On a servo motor's shaft, a customer's pulley with a 19 mm bore needs a shoulder to stop against, and an optional rubber lip seal needs a track to run on at 6,000 rpm, among dust and splashes. The shaft steps from 19 to 20.01 mm at z = 0, where the shoulder must lie; the 20.01 mm seat runs rearward, and a retaining ring's front face on it lies at z = 7.8, while the housing round it has a 41 mm mouth from z = 1 back. The pulley pushes with 120 N, and 30,000 parts are needed a year.

The shaft's own step is only 0.5 mm high, too little for a pulley, so a sleeve makes the shoulder. It fills the seat from z = 0 to the retaining ring, 7.8 mm, and its front face is the stop.

I choose 25 mm outside, a common shaft size for lip seals, which leaves 8 mm all round to the housing's mouth for the seal. At 6,000 rpm the lip rubs at π × 0.025 × 100 = 7.9 m/s. Above 4 m/s, or with grit about, a track needs 55 HRC. It is therefore stainless 420 with about 0.45% carbon, hardened to 55 HRC and ground: it resists both splashes and grit under the lip.

The sleeve is turned and bored from bar. Its 19.97 mm bore is 0.04 mm tight on the seat, so it needs no key or screw, and water has no easy way under it. Pressing it on takes about 5 kN. Chamfers of 0.3 mm start it on the shaft. They are too small to lead a seal on: the front edge is still 24.4 mm across, and the free lip of a 25 mm seal is smaller and would catch on it. The seal is therefore slipped on over a tapered thimble, 25 mm at its large end, held against the sleeve's face.

CAD program (build123d, mm):

```python
"""Seal sleeve. The shoulder that a pulley stops on, and the hardened track for the optional shaft seal."""

from build123d import *

FRONT_BEARING = (20, 47, 14, 28.6)  # 6204: bore, outside, width, inner ring
FRONT_BEARING_Z = 9
K6 = 0.01  # middle of the k6 field, and the step for other fine fits
TIGHT = 0.04  # press fits
SHAFT_RING = (19, 1.3, 1.2)  # DIN 471 20: groove diameter, groove width, ring
SLEEVE_D = 25  # its face is the shoulder of the shaft end
COLLAR_Z = FRONT_BEARING_Z + FRONT_BEARING[2]


def ring(bore, outside, width):
    with BuildPart() as part:
        with BuildSketch():
            Circle(outside / 2)
            Circle(bore / 2, mode=Mode.SUBTRACT)
        extrude(amount=width)
    return part.part


FRONT_JOURNAL = (FRONT_BEARING[0] + K6, 0, COLLAR_Z)
SLEEVE_L = FRONT_BEARING_Z - SHAFT_RING[2]
SLEEVE_BORE = FRONT_JOURNAL[0] - TIGHT

with BuildPart() as sleeve:
    add(ring(SLEEVE_BORE, SLEEVE_D, SLEEVE_L))
    chamfer(sleeve.edges().filter_by(GeomType.CIRCLE), 0.3)

result = sleeve.part
```
